One piece moves all four limbs of a dancing toy, 8 mm down and back. Datum: the cam's axis and front face.

- Limb forks: 3.9 mm slots at X ±17.5, Z 34 (arms) and X ±9.5, Z −22.3 (legs), 11.1 to 17.1 mm behind the datum.
- Guides: fixed 3.4 mm posts at X ±19, Z 16, and the cam's 4.4 mm nose at the centre, all ending 2.7 mm in front. The posts have 4.8 mm shoulders behind this piece, 0.1 mm in front of the datum.
- Drive: a follower with a 4.4 mm shank at Z −10.5 pushes through two springs at X ±6, 4.6 mm across, 23 mm long as fitted, from Z −10.5 up. Its 1.6 mm prongs press on both spring ends, down to 1.5 mm in front, and may move 8 mm against this piece. Its cover over the springs begins 6.8 mm in front.
- Chest ribs: 6.9 mm in front near the middle, 5.4 mm at X ±22.5.
- Motor housing: 23 mm wide and 18 mm high about X 0, Z 32, reaching 5.4 mm in front.
- Pelvis: its front wall slopes in below, to about 3 mm in front at X ±12, Z −33.

The springs give from 18 N to 35 N. One held limb can take it all, and a leg's fork, tilted by 32°, then pushes with 41 N. 200,000 a year, greased.

The worst load is 41 N on one peg, in the middle of its fork, 14.3 mm behind the plate. With a 4.8 mm root and a 2 mm core that makes 590 N mm and 56 MPa. Plain ABS would yield, so I mould it in nylon 6 with 30% glass. The pegs taper to 3.6 mm in the forks, and the core keeps their roots from sinking.

The plate is only 1.8 mm thick. A rim 1.4 mm thick and slimmer rails stiffen it to 6.5 mm deep, and to 5 mm on the wings, where the chest comes closer. Toward the foot they slope down to clear the pelvis: 3.7 mm deep at the leg pegs' axes, 2.4 mm at the lower edge.

Between the rails lie two channels 4.9 mm wide for the springs, with seats 23 mm apart. Grooves 2 mm wide run through the seats, so the follower's prongs can push either end.

Two slots 3.7 mm wide run on the posts; their ends stop the slider just past its 8 mm stroke. A middle slot 4.7 mm wide clears the nose and the shank.

The part in CadQuery (millimetres):

```python
"""Slider, as it stands in the toy at rest.

X and Z run from the cam's axis, Z up, and the front is toward -Y. The cam's front face, the brief's datum, lies at Y = -21.1.
CAM_Z and the heights in ARM_PEG and LEG_PEG count from the floor.
"""

import math
import cadquery as cq

LEFT, RIGHT = 1, -1
DRAFT = 1
POST_DRAFT = 0.8
PIN_DRAFT = 0.6
GAP = 0.1  # round a piece that is trapped
PLAY = 0.3  # between mouldings that move
LEAD_IN = 0.5
FAR = 45  # past the part's edges on every side
CAM_Z = 86
STROKE = 8  # of the slider
ARM_PEG = (17.5, 120)  # the slider's pegs at rest
LEG_PEG = (9.5, 63.7)
PEG_D, PEG_ROOT_D = 3.6, 4.8
LEVER_Y = (-10, -4)
SLIDER_Y = (-23.1, -21.3)  # its plate
RAIL, RAIL_Y, WING_Y = 1.4, -27.8, -26.3  # the rim round the slider: thickness, its top beside the springs and on the wings
CAM_NOSE_D = 4.4
CAM_BASE_R = 10.5
SAVER_X, SAVER_Z = 6, (-CAM_BASE_R, 12.5)
SAVER_SPRING = dict(wire=0.6, outer=4.6, active_coils=19, free_length=31.3, fitted_length=SAVER_Z[1] - SAVER_Z[0])
CHANNEL = (SAVER_SPRING["outer"] + PLAY) / 2  # half its width
WAIST = SAVER_X + CHANNEL + RAIL  # half the slider's width beside the springs
PRONG_W, PRONG_L, PRONG_TIP = 1.6, 3, SLIDER_Y[0] + LEAD_IN
GUIDE_AT, GUIDE_D = (19, 16), 3.4


def slope(angle):
    return math.tan(math.radians(angle))


def band(circles, y):
    """The wire that runs anticlockwise round circles (x, z, radius); a negative radius is an inside corner."""
    following = [*circles[1:], circles[0]]
    normals = []
    for (x0, z0, r0), (x1, z1, r1) in zip(circles, following):
        normals.append(math.atan2(z1 - z0, x1 - x0) - math.acos((r0 - r1) / math.hypot(x1 - x0, z1 - z0)))

    def on(c, a):
        return cq.Vector(c[0] + c[2] * math.cos(a), y, c[1] + c[2] * math.sin(a))

    edges = []
    for k, circle in enumerate(circles):
        start, end = normals[k - 1], normals[k]
        sweep = (end - start) % math.tau - (math.tau if circle[2] < 0 else 0)
        edges.append(cq.Edge.makeThreePointArc(on(circle, start), on(circle, start + sweep / 2), on(circle, end)))
        edges.append(cq.Edge.makeLine(on(circle, end), on(following[k], end)))
    return cq.Wire.assembleEdges(edges)


def outline(corners, y, grow=0):
    """The wire through corners (x, z, radius), which run anticlockwise, moved outward by grow."""
    circles = []
    for before, (x, z, r), after in zip([corners[-1], *corners], corners, [*corners[1:], corners[0]]):
        a = cq.Vector(x - before[0], z - before[1], 0).normalized()
        b = cq.Vector(after[0] - x, after[1] - z, 0).normalized()
        bulge = math.copysign(1, a.cross(b).z)
        radius = bulge * max(r + bulge * grow, 0.2)
        centre = cq.Vector(x, z, 0) + cq.Vector(a.y + b.y, -a.x - b.x, 0) * ((grow - radius) / (1 + a.dot(b)))
        circles.append((centre.x, centre.y, radius))
    return band(circles, y)


def symmetric(corners):
    return [*corners, *((-x, z, r) for x, z, r in reversed(corners))]


def oblong(x0, x1, z0, z1, radius=0.3):
    return [(x0, z0, radius), (x1, z0, radius), (x1, z1, radius), (x0, z1, radius)]


def prism(corners, y0, y1, grow=0, draft=DRAFT):
    """An outline drawn from y0 to y1; it narrows on the way by draft (a negative one widens it)."""
    wires = [outline(corners, y0, grow), outline(corners, y1, grow - slope(draft) * abs(y1 - y0))]
    return cq.Workplane(obj=cq.Solid.makeLoft(wires, True))


def turned(profile, x=0, z=0):
    """A profile of (radius, y), turned about the line along Y through x, z."""
    return (
        cq.Workplane("XY")
        .polyline(profile)
        .close()
        .revolve(360, (0, 0, 0), (0, 1, 0))
        .rotate((0, 0, 0), (0, 1, 0), -100)
        .translate((x, 0, z))
    )


def post(x, z, y0, y1, d, draft=POST_DRAFT):
    """A round post of diameter d at y0, which narrows toward y1 by draft (a negative one widens it)."""
    return turned([(0, y0), (d / 2, y0), (d / 2 - slope(draft) * abs(y1 - y0), y1), (0, y1)], x, z)


def pair(shape):
    """A feature and its mirror image on the robot's other side."""
    return shape.mirror("YZ", union=True)


def slider_pegs():
    return [(hand * x, z - CAM_Z) for hand in (LEFT, RIGHT) for x, z in (ARM_PEG, LEG_PEG)]


def prong_groove():
    """The follower's prongs run in it, under a spring and through its seats."""
    half, (low, high) = PRONG_W / 2 + 2 * GAP, SAVER_Z
    return prism(oblong(SAVER_X - half, SAVER_X + half, low - PRONG_L - STROKE - PLAY, high + PRONG_L), PRONG_TIP + 2 * GAP, RAIL_Y, draft=-PIN_DRAFT)


def make_slider():
    """A ribbed plate with a peg for each limb and a channel for each saver spring."""
    front, back = SLIDER_Y
    (ax, az), (lx, lz), (gx, gz), (low, high) = *slider_pegs()[:2], GUIDE_AT, SAVER_Z
    tip, foot, middle = LEVER_Y[1] + 1.6, lz - 3, (CAM_NOSE_D + PLAY) / 2
    corners = symmetric([(lx + 3, foot, 2), (lx + 3, lz + 2.5, 2), (WAIST, lz + 6, 2), (WAIST, 2, 2), (gx + 4.8, gz - 4, 2), (gx + 4.8, gz + STROKE + 4, 2),
                         (ax + 3.2, az + 3, 2), (ax - 3.5, az + 3, 2), (ax - 3.5, gz + 2, 2), (WAIST, high + RAIL, 1)])
    slider = prism(corners, front, back, draft=0).union(prism(corners, front, RAIL_Y, draft=PIN_DRAFT))
    slider = slider.cut(
        prism(corners, front, RAIL_Y, -RAIL, -PIN_DRAFT)
        .intersect(prism(oblong(-FAR, FAR, foot, az - 1.6), front, RAIL_Y, draft=-PIN_DRAFT))
    )
    for x0, x1, z in ((middle + GAP, SAVER_X - CHANNEL, foot + 0.4), (SAVER_X + CHANNEL + 0.05, WAIST - 0.05, 0)):  # rails
        slider = slider.union(pair(prism(oblong(x0, x1, z, high + 1), front, RAIL_Y, draft=PIN_DRAFT)))
    # the springs' lower seats; the rim is the upper one
    slider = slider.union(pair(prism(oblong(middle + 0.4, WAIST - 0.4, low - RAIL, low), front, RAIL_Y, draft=PIN_DRAFT)))
    for x, z in slider_pegs():
        peg = turned([(0, back), (PEG_ROOT_D / 2, back), (PEG_D / 2 + 0.05, LEVER_Y[0] - 0.5), (PEG_D / 2 - 0.02, tip - 1.5), (PEG_D / 2 - 1, tip), (0, tip)], x, z)
        slider = (
            slider.union(peg)
            .union(post(x, z, front, RAIL_Y, PEG_ROOT_D))
            .cut(post(x, z, RAIL_Y, back + 3, 2, 1))
        )
    slider = slider.cut(pair(prong_groove()))
    slots = (  # the outer slots' ends are the slider's stops
        cq.Workplane("XZ", origin=(0, back, 0))
        .pushPoints([(-gx, gz + STROKE / 2), (gx, gz + STROKE / 2)])
        .slot2D(STROKE + GUIDE_D + PLAY, GUIDE_D + PLAY, 90)
        .pushPoints([(0, low / 2)])
        .slot2D(2 * STROKE - low + 2 * middle, 2 * middle, 90)
        .extrude(back - front)
    )
    wing = (  # the rim falls away under the chest and the pelvis
        cq.Workplane("XY")
        .polyline([(WAIST + 0.5, RAIL_Y), (ax - 4, WING_Y), (FAR, WING_Y), (FAR, -FAR), (WAIST + 0.5, -FAR)])
        .close()
        .extrude(FAR, both=True)
    )
    toe = (
        cq.Workplane("YZ")
        .polyline([(RAIL_Y, foot + 9), (-FAR, foot + 9), (-FAR, foot - 1), (front - 0.1, foot - 1)])
        .close()
        .extrude(FAR, both=True)
    )
    return slider.cut(slots).cut(pair(wing)).cut(toe)


result = make_slider()
```
